The output shaft of a small servo, with its gear. Heights z in mm from the servo's underside.
- Bearings: 3 x 6 x 2 from z 12.3, and 6 x 10 x 2.5 from z 24.7; the shaft must slide in and keep both in their seats
- Driven 3:1 by a 10-tooth pinion, module 0.4, shift +0.5, 8.1 away, teeth z 20.0 to 24.5
- Wheels 12.34 across turn on the pinion's axis below z 20.1
- Room for the gear: 12.8 across, above z 20.05
- Horn: 25-tooth spline, 5.9 across, 3 engaged, M2.5 screw; roof top at z 28.1, shaft end at most z 35
- Sensor: plastic blade 1.2 thick, 2.5 wide, 0.15 off axis, z 10.8 to 12.3; no lost motion
- Holds a 1.5 x 8 steel stop pin at radius 3.85, reaching down to z 16.45; the blade's width points at the pin, and the blade is off axis to the right, looking from the shaft to the pin with the horn end up
- Stall 0.59 N·m; 29.5 N sideways at the horn
- Runs greased; 200,000 a year

Torque enters at the teeth and leaves at the spline, so both are cut on one piece of brass C360, with no joint between. It is turned, hobbed and broached; free-cutting brass suits that at 200,000 a year.

The 30-tooth wheel carries 0.59 / 0.006075 = 97 N on a 4.2 mm face. Below it the shaft thins to 3.6 mm, which clears the neighbouring wheels by 8.1 - 6.17 - 1.8 = 0.13 mm.

The bearing seats are 2.99 and 5.99 mm, a sliding fit. A shoulder rests on the lower bearing, and a collar stops 0.1 mm short of the upper one. The 5.9 mm spline passes through the upper bearing. Under it, a 5.1 mm neck lets the broach run out.

The slot in the lower end is 1.18 mm wide and pinches the blade by 0.02 mm. It is off centre, like the blade. The stop pin's 1.48 mm hole leaves 0.8 mm of brass to the tooth roots.

CAD program (CadQuery, mm):

```python
"""Output gear."""

import math
import cadquery as cq

PRESSURE_ANGLE = 20
MODULE, TEETH, SHIFT, TIP, THINNING = 0.4, 30, -0.24, 12.5, 0.015
LEAD_IN = 0.15
FINE_LEAD_IN = 0.1
END_PLAY = 0.1
SPLINE_TEETH, SPLINE_D, SPLINE_ROOT, SPLINE_TOP, SPLINE_CHAMFER = 25, 5.9, 5.24, 32, (0.35, 0.5)
SPLINE_VEE = 0.35
HORN_THREAD, HORN_PITCH, HORN_SINK = 2.5, 0.45, 3
HORN_DEPTH, HORN_DRILL_DEPTH = 4.5, 6.3
NECK_D, NECK_TOP = 5.1, 27.9  # just below the roof's top, where the spline's broach runs out and sheds its chips
OUTPUT_WHEEL_Z, OUTPUT_FACE, COLLAR_D, SHANK_D, OUTPUT_END = 20.25, 4.2, 6.8, 3.6, 11
BLADE_T, BLADE_PINCH, DRIVE_SLOT_Y, DRIVE_SLOT_H = 1.2, 0.02, 0.15, 1.4
DRIVE_SLOT_W = BLADE_T - BLADE_PINCH
STOP_PIN_R = 3.85
STOP_PIN_HOLE = 1.48
UPPER_BORE, UPPER_WIDTH, UPPER_Z = 6, 2.5, 24.7  # MR106
LOWER_BORE, LOWER_WIDTH, LOWER_Z = 3, 2, 12.3  # MR63
SHAFT_PLAY = 0.01


def polar(radius, degrees):
    return radius * math.cos(math.radians(degrees)), radius * math.sin(math.radians(degrees))


def drill_point(d):
    """Height of the cone that a 118 degree drill leaves."""
    return d / 2 / math.tan(math.radians(59))


def half_tooth(radius):
    """Half the angle that an involute tooth spans at this radius."""
    pressure, pitch_r = math.radians(PRESSURE_ANGLE), MODULE * TEETH / 2
    thickness = MODULE * (math.pi / 2 + 2 * SHIFT * math.tan(pressure)) - THINNING
    roll = math.acos(min(1, pitch_r * math.cos(pressure) / radius))
    return math.degrees(thickness / 2 / pitch_r + math.tan(pressure) - pressure - math.tan(roll) + roll)


def output_wheel():
    """Spur wheel with one tooth on the x axis."""
    root_r, tip_r = MODULE * (TEETH - 2.5 + 2 * SHIFT) / 2, TIP / 2
    start_r = MODULE * TEETH / 2 * math.cos(math.radians(PRESSURE_ANGLE))
    middle_r = start_r + 0.4 * (tip_r - start_r)
    foot, waist, land = (half_tooth(r) for r in (start_r, middle_r, tip_r))
    pitch = 360 / TEETH
    outline = cq.Workplane("XY", origin=(0, 0, OUTPUT_WHEEL_Z)).moveTo(*polar(root_r, -foot))
    for middle in (k * pitch for k in range(TEETH)):
        outline = (
            outline.lineTo(*polar(start_r, middle - foot))
            .threePointArc(polar(middle_r, middle - waist), polar(tip_r, middle - land))
            .threePointArc(polar(tip_r, middle), polar(tip_r, middle + land))
            .threePointArc(polar(middle_r, middle + waist), polar(start_r, middle + foot))
            .lineTo(*polar(root_r, middle + foot))
            .threePointArc(polar(root_r, middle + pitch / 2), polar(root_r, middle + pitch - foot))
        )
    return outline.close().extrude(OUTPUT_FACE)


def output_profile():
    """Radius and height along the turned outside of the output gear without its teeth, from its lower end up."""
    shoulder, seat_top, wheel_top = LOWER_Z + LOWER_WIDTH, UPPER_Z + UPPER_WIDTH, OUTPUT_WHEEL_Z + OUTPUT_FACE
    lower_r, upper_r, collar_top = (LOWER_BORE - SHAFT_PLAY) / 2, (UPPER_BORE - SHAFT_PLAY) / 2, UPPER_Z - END_PLAY
    return [(lower_r - LEAD_IN, OUTPUT_END), (lower_r, OUTPUT_END + 2 * LEAD_IN), (lower_r, shoulder), (SHANK_D / 2, shoulder),
            (SHANK_D / 2, wheel_top), (COLLAR_D / 2, wheel_top), (COLLAR_D / 2, collar_top), (upper_r, collar_top),
            (upper_r, seat_top - 2 * LEAD_IN), (SPLINE_D / 2, seat_top), (NECK_D / 2, seat_top), (NECK_D / 2, NECK_TOP), (SPLINE_D / 2, NECK_TOP),
            (SPLINE_D / 2, SPLINE_TOP - SPLINE_CHAMFER[1]), (SPLINE_D / 2 - SPLINE_CHAMFER[0], SPLINE_TOP)]


gear = (
    cq.Workplane("XZ")
    .polyline([(0, OUTPUT_END), *output_profile(), (0, SPLINE_TOP)])
    .close()
    .revolve(360, (0, 0, 0), (0, 1, 0))
    .union(output_wheel())
)

# Spline: square vee grooves
vees = (
    cq.Sketch()
    .parray(SPLINE_ROOT / 2, 180 / SPLINE_TEETH, 360, SPLINE_TEETH)
    .polygon([(0, 0), (SPLINE_VEE, -SPLINE_VEE), (SPLINE_VEE, SPLINE_VEE), (0, 0)])
)
gear = gear.cut(cq.Workplane("XY", origin=(0, 0, NECK_TOP)).placeSketch(vees).extrude(SPLINE_TOP - NECK_TOP))

# Horn screw's hole
tap_drill = HORN_THREAD - HORN_PITCH
drill_end = SPLINE_TOP - HORN_DRILL_DEPTH
drill = (
    cq.Workplane("XZ")
    .polyline([(0, SPLINE_TOP), (tap_drill / 2, SPLINE_TOP), (tap_drill / 2, drill_end), (0, drill_end - drill_point(tap_drill))])
    .close()
    .revolve(360, (0, 0, 0), (0, 1, 0))
)
gear = (
    gear.faces(">Z")
    .workplane(origin=(0, 0, SPLINE_TOP))
    .cskHole(HORN_THREAD, HORN_SINK, 90, HORN_DEPTH)
    .cut(drill)
)

# Slot for the potentiometer's blade and the stop pin's hole, each with a lead-in
slot = cq.Workplane("XY", origin=(0, DRIVE_SLOT_Y, OUTPUT_END)).box(
    SHANK_D, DRIVE_SLOT_W, DRIVE_SLOT_H, centered=(True, True, False)
)
mouth = DRIVE_SLOT_W / 2 + LEAD_IN
slot_lead_in = (
    cq.Workplane("YZ", origin=(0, DRIVE_SLOT_Y, OUTPUT_END))
    .polyline([(-mouth, 0), (mouth, 0), (mouth - 2 * LEAD_IN, 2 * LEAD_IN), (2 * LEAD_IN - mouth, 2 * LEAD_IN)])
    .close()
    .extrude(SHANK_D / 2, both=True)
)
pin_r, pin_depth = STOP_PIN_HOLE / 2, UPPER_Z - OUTPUT_WHEEL_Z
pin_hole = (
    cq.Workplane("XZ", origin=(-STOP_PIN_R, 0, OUTPUT_WHEEL_Z))
    .polyline([(0, 0), (pin_r + FINE_LEAD_IN, 0), (pin_r, FINE_LEAD_IN), (pin_r, pin_depth), (0, pin_depth)])
    .close()
    .revolve(360, (0, 0, 0), (0, 1, 0))
)

result = gear.cut(slot).cut(slot_lead_in).cut(pin_hole)
```
